This is the outer bar of a drive adapter: it holds two connectors at right angles, covers their soldered board and gives the hand a grip. From the middle of the board's top face (x along it, y backwards, z up), the board is 44 x 7.6 x 1.0 mm, with tails 0.6 mm below it; the upright receptacle, centred at y 0.85, has a base 36.8 x 4.6 mm from z 1.25 to 5.25 and a 35.8 x 3.5 mm nose up to z 11.95, whose top 5 mm stays free; at x 5.08 its front bulges 0.6 mm over a length of 7 mm (8.1 mm at the base), at x ±19 it has 2.4 x 1.9 mm guide posts over 3.2 x 2.4 mm legs that stand on the board, and a stopper shuts its underside; the plug's wall, 42.7 mm long and 4 mm high, starts at y −5.8, has ears 44.7 mm across from y −3.8 to −1.4, and stays free ahead of y −4.8. Two M2 screws run along y at x ±25.2, z 1.55; pulls reach 25 N on the receptacle and 45 N on the plug, the receptacle's base bears 12 MPa from outside, and 200,000 V-0 pieces are needed yearly.

The bar has to grip shapes with ledges on several sides, so I mould it round the finished unit instead of fitting a case. ABS V0 flows easily, but it is usually packed at 30 MPa or more in the cavity, and the receptacle's base bears only 12 MPa. So filling and packing must both stay under 12 MPa at the base, read from a pressure sensor in the mould there; the first shots must show that the bar still fills and that its thick ends don't sink too far.

The bar is 57 x 9.8 x 9 mm. That leaves about 1 mm of plastic under the solder tails and about 1 mm over the receptacle's base, which holds it against 25 N. The plug's ears catch 1 mm a side over 4 mm of height: 45 / 8 = 5.6 MPa.

The mould opens along the screws, so two plain core pins form the 2.6 mm holes, with 0.3 mm round an M2 screw. Almost 2 mm of plastic remains outside each hole. The faces draft 1 degree both ways from a parting line 6.7 mm behind the front, where a seam stands 0.1 mm proud on the ends. Each end also has a 0.6 mm step. The edges are rounded for the hand.

The part in FreeCAD (millimetres):

```python
"""Body: y = 0 is its front face and z = 0 its underside, so the brief's datum, the middle of the board's top face, lies at (0, 4.8, 2.65)."""

import FreeCAD as App
import Part
from FreeCAD import Vector
from math import cos, radians, sin, sqrt, tan

PITCH, ROW_GAP, FINE_PITCH = 1.27, 6.35, 0.8
ROW_L = 20 * PITCH + ROW_GAP
PIN_X = {f"P{15 - i}": -ROW_L / 2 + i * PITCH for i in range(15)} | {f"S{1 + i}": ROW_L / 2 - i * PITCH for i in range(7)}
KEY_X = PIN_X["P1"] + ROW_GAP / 2
FINE_X = [KEY_X + i * FINE_PITCH for i in range(-3, 4)]
DRAFT = 0.5
BODY_L, BODY_D, BODY_H, BODY_R, EDGE_R, BODY_DRAFT = 55.8, 9.8, 9, 0.5, 0.3, 1
STEP, STEP_Z = 0.6, 5.4
PARTING_Y, SEAM_W, SEAM_H = 6.7, 0.2, 0.1
HOLE_D, HOLE_SPAN, HOLE_Z = 2.6, 50.4, 4.2
BOARD_L = 44
BOARD_W = 7.6
BOARD_T = 1
BOARD_R = 0.5
TAIL_OUT = 0.6
PEG_HOLE = 1.3
PEG_D, PEG_L, PEG_EDGE = PEG_HOLE + 0.08, 1.2, 0.2
REC_L, REC_W, REC_H, BULGE_L, BULGE = 35.8, 3.5, 10.7, 7, 0.6
POST_SPAN, POST_L, POST_W, POST_EDGE = 38, 2.4, 1.9, 0.3
BASE_L, BASE_W, BASE_H, LEG_L, LEG_W, STAND_OFF = 36.8, 4.6, 4, 3.2, 2.4, 1.25
MAIN = dict(xs=list(PIN_X.values()), t=0.3, tail=0.4, tail_l=STAND_OFF + BOARD_T + TAIL_OUT, back=1)
FINE = dict(xs=FINE_X, t=0.25, tail=0.3, tail_l=0.4, back=-2.05)
PLUG_L, PLUG_H = 42.7, 4
PLUG_TOP = 1.8
WALL_T = 2.5
EAR_Z = -2
EAR_L = 2.4
EAR_W = 3.4
EAR_OUT = 1
PLUG_PEG_SPAN = 40.6
PLUG_PEG_Z = -3.6
PLUG_BOTTOM = PLUG_TOP - PLUG_H
BLADE_T = 0.25
BLADE_R = 0.3
BLADE_TAIL = 0.45
BLADE_PLAY = 0.02
TAIL_Z = -3.3
PLUG_Y, PLUG_Z, REC_Y, BOARD_Y = -1, 4.85, 5.65, 4.8
BOARD_TOP = PLUG_Z + PLUG_BOTTOM
REC_Z = BOARD_TOP + STAND_OFF


def block(length, width, height, x, y, z):
    """A box centred on x and y that stands on z."""
    return Part.makeBox(length, width, height, Vector(x - length / 2, y - width / 2, z))


def rectangle(length, width, x=0, y=0):
    """The corners of a rectangle centred on x and y, counter-clockwise."""
    return [(x + i * length / 2, y + j * width / 2) for i, j in ((-1, -1), (1, -1), (1, 1), (-1, 1))]


def outline(corners):
    """A closed wire through corners given as (start, middle, end); a sharp corner has no middle."""
    edges = []
    for (start, middle, end), (following, _, _) in zip(corners, corners[1:] + corners[:1]):
        if middle is not None:
            edges.append(Part.Arc(start, middle, end).toShape())
        edges.append(Part.LineSegment(end, following).toShape())
    return Part.Wire(edges)


def drafted(points, height):
    """A solid on a counter-clockwise outline at z = 0, narrowed upward by DRAFT; square inner corners open into cones."""
    inset = height * tan(radians(DRAFT))
    up = Vector(0, 0, 1)
    feet = [Vector(x, y, 0) for x, y in points]
    faces = [Part.Face(Part.makePolygon(feet + feet[:1]))]
    rim = []
    for before, foot, after in zip(feet[-1:] + feet[:-1], feet, feet[1:] + feet[:1]):
        # both normals point into the solid
        n1 = up.cross((foot - before).normalize())
        n2 = up.cross((after - foot).normalize())
        top = foot + up * height
        if n1.cross(n2).z > 0:
            point = top + (n1 + n2) * (inset / (1 + n1.dot(n2)))
            rim.append((point, None, point))
        else:
            end = top + n2 * inset
            rim.append((top + n1 * inset, top + (n1 + n2).normalize() * inset, end))
            faces.append(Part.LineSegment(foot, end).toShape().revolve(foot, up, 90))
    for i, foot in enumerate(feet):
        j = (i + 1) % len(feet)
        faces.append(Part.Face(Part.makePolygon([foot, feet[j], rim[j][0], rim[i][2], foot])))
    faces.append(Part.Face(outline(rim)))
    return Part.makeSolid(Part.makeShell(faces))


def spring_tails(row):
    """The straight tails of a row of spring contacts, below the receptacle."""
    y = row["back"] + (row["t"] / 2 if row["back"] < 0 else -row["t"] / 2)
    return [block(row["tail"], row["t"], row["tail_l"], x, REC_Y + y, REC_Z - row["tail_l"]) for x in row["xs"]]


def blade_tails():
    """The tails of the plug contacts; they turn down through the board."""
    wall = PLUG_Y + WALL_T
    back = PLUG_Y - TAIL_Z + BLADE_T / 2
    top = PLUG_Z + BLADE_PLAY + BLADE_T
    bottom = BOARD_TOP - BOARD_T - TAIL_OUT
    bend = BLADE_R + BLADE_T

    def at(y, z):
        return Vector(-BLADE_TAIL / 2, y, z)

    def middle(radius):
        return at(back - bend + radius * sqrt(0.5), top - bend + radius * sqrt(0.5))

    profile = Part.Wire([
        Part.LineSegment(at(wall, top), at(back - bend, top)).toShape(),
        Part.Arc(at(back - bend, top), middle(bend), at(back, top - bend)).toShape(),
        Part.LineSegment(at(back, top - bend), at(back, bottom)).toShape(),
        Part.LineSegment(at(back, bottom), at(back - BLADE_T, bottom)).toShape(),
        Part.LineSegment(at(back - BLADE_T, bottom), at(back - BLADE_T, top - bend)).toShape(),
        Part.Arc(at(back - BLADE_T, top - bend), middle(BLADE_R), at(back - bend, top - BLADE_T)).toShape(),
        Part.LineSegment(at(back - bend, top - BLADE_T), at(wall, top - BLADE_T)).toShape(),
        Part.LineSegment(at(wall, top - BLADE_T), at(wall, top)).toShape(),
    ])
    tail = Part.Face(profile).extrude(Vector(BLADE_TAIL, 0, 0))
    return [tail.translated(Vector(x, 0, 0)) for x in PIN_X.values()]


def pegs():
    """They hang from the connectors into the board."""
    places = [(side * POST_SPAN / 2, REC_Y) for side in (-1, 1)]
    places += [(side * PLUG_PEG_SPAN / 2, PLUG_Y - PLUG_PEG_Z) for side in (-1, 1)]
    corners = [Vector(PEG_D / 2 * cos(radians(60 * i)), PEG_D / 2 * sin(radians(60 * i)), 0) for i in range(6)]
    peg = Part.Face(Part.makePolygon(corners + corners[:1])).extrude(Vector(0, 0, -PEG_L))
    peg = peg.makeChamfer(PEG_EDGE, [e for e in peg.Edges if e.BoundBox.ZMax < -PEG_L / 2])
    return [peg.translated(Vector(x, y, BOARD_TOP)) for x, y in places]


def receptacle_outside():
    # base, and the legs that hold it clear of the solder
    base_x, base_y = BASE_L / 2, BASE_W / 2
    leg_x, leg_y = (POST_SPAN + LEG_L) / 2, LEG_W / 2
    bulge_half = (BULGE_L + BASE_W - REC_W) / 2
    base = drafted([
        (-base_x, -base_y),
        (KEY_X - bulge_half, -base_y), (KEY_X - bulge_half, -base_y - BULGE),
        (KEY_X + bulge_half, -base_y - BULGE), (KEY_X + bulge_half, -base_y),
        (base_x, -base_y), (base_x, -leg_y), (leg_x, -leg_y), (leg_x, leg_y), (base_x, leg_y), (base_x, base_y),
        (-base_x, base_y), (-base_x, leg_y), (-leg_x, leg_y), (-leg_x, -leg_y), (-base_x, -leg_y),
    ], BASE_H).translated(Vector(0, REC_Y, REC_Z))
    legs = [block(LEG_L, LEG_W, STAND_OFF, side * POST_SPAN / 2, REC_Y, BOARD_TOP) for side in (-1, 1)]

    # the sizes of the upper part hold at its top; the draft widens it toward the base
    height = REC_H - BASE_H
    grow = height * tan(radians(DRAFT))
    upper = Vector(0, REC_Y, REC_Z + BASE_H)
    shroud = drafted(rectangle(REC_L + 2 * grow, REC_W + 2 * grow), height).translated(upper)
    bulge_w = REC_W / 2 + BULGE + grow
    bulge = drafted(rectangle(BULGE_L + 2 * grow, bulge_w, KEY_X, -bulge_w / 2), height).translated(upper)

    # guide posts
    x, y = POST_L / 2 + grow, POST_W / 2 + grow
    edge = POST_EDGE + (2 - sqrt(2)) * grow
    post = drafted(
        [(-x, -y), (x - edge, -y), (x, -y + edge), (x, y - edge), (x - edge, y), (-x, y)], height
    ).translated(upper + Vector(POST_SPAN / 2, 0, 0))
    posts = [post, post.rotated(upper, Vector(0, 0, 1), 180)]
    return base.multiFuse(legs + [shroud, bulge] + posts).removeSplitter()


def plug_outside():
    # rear wall
    wall = Part.makeBox(PLUG_L, WALL_T, PLUG_H, Vector(-PLUG_L / 2, PLUG_Y, BOARD_TOP))
    # ears: they stand on the board and key into the body
    ear_x = (PLUG_L + 2 * EAR_OUT - EAR_W) / 2
    ears = [
        Part.makeBox(EAR_W, EAR_L, PLUG_H, Vector(side * ear_x - EAR_W / 2, PLUG_Y - EAR_Z, BOARD_TOP))
        for side in (-1, 1)
    ]
    return wall.multiFuse(ears).removeSplitter()


def board_outside():
    board = block(BOARD_L, BOARD_W, BOARD_T, 0, BOARD_Y, BOARD_TOP - BOARD_T)
    return board.makeFillet(BOARD_R, [e for e in board.Edges if e.BoundBox.ZLength > BOARD_T / 2])


def soldered_unit():
    """The outside of both connectors on the board, as the melt of the body meets it: stopper, contacts and solder shut every opening."""
    parts = [receptacle_outside(), plug_outside()]
    parts += pegs() + spring_tails(MAIN) + spring_tails(FINE) + blade_tails()
    return board_outside().multiFuse(parts).removeSplitter()


def body_section(y, inset):
    """The stepped outline of the body at y, drawn in by inset."""
    half, step = BODY_L / 2 - inset, BODY_L / 2 + STEP - inset
    low, middle, top = inset, STEP_Z - inset, BODY_H - inset
    points = [(step, low), (step, middle), (half, middle), (half, top),
              (-half, top), (-half, middle), (-step, middle), (-step, low)]
    points = [Vector(x, y, z) for x, z in points]
    radius = BODY_R - inset
    corners = []
    for before, point, after in zip(points[-1:] + points[:-1], points, points[1:] + points[:1]):
        if abs(point.x) > half + STEP / 2 or point.z > BODY_H - BODY_R:
            start = point + (before - point).normalize() * radius
            end = point + (after - point).normalize() * radius
            centre = start + end - point
            corners.append((start, centre + (point - centre).normalize() * radius, end))
        else:
            corners.append((point, None, point))
    return outline(corners)


def body_outside():
    slope = tan(radians(BODY_DRAFT))
    halves = []
    for seam_y, end_y in ((PARTING_Y - SEAM_W / 2, 0), (PARTING_Y + SEAM_W / 2, BODY_D)):
        sections = [body_section(y, abs(y - PARTING_Y) * slope) for y in (seam_y, end_y)]
        half = Part.makeLoft(sections, True, True)
        edges = [e for e in half.Edges if all(abs(v.Y - end_y) < 1e-5 for v in e.Vertexes)]
        halves.append(half.makeFillet(EDGE_R, edges))

    # seam of the mould: a band without draft all round, proud on both ends
    band = Part.Face(body_section(PARTING_Y - SEAM_W / 2, 0)).extrude(Vector(0, SEAM_W, 0))
    upper_seam = block(BODY_L + 2 * SEAM_H, SEAM_W, BODY_H - STEP_Z - BODY_R, 0, PARTING_Y, STEP_Z)
    lower_seam = block(BODY_L + 2 * (STEP + SEAM_H), SEAM_W, STEP_Z - 2 * BODY_R, 0, PARTING_Y, BODY_R)
    seam = band.multiFuse([upper_seam, lower_seam]).removeSplitter()
    holes = [
        Part.makeCylinder(HOLE_D / 2, BODY_D + 2, Vector(side * HOLE_SPAN / 2, -1, HOLE_Z), Vector(0, 1, 0))
        for side in (-1, 1)
    ]
    return seam.multiFuse(halves).removeSplitter().cut(holes)


result = body_outside().cut(soldered_unit()).removeSplitter()
Part.show(result)
```
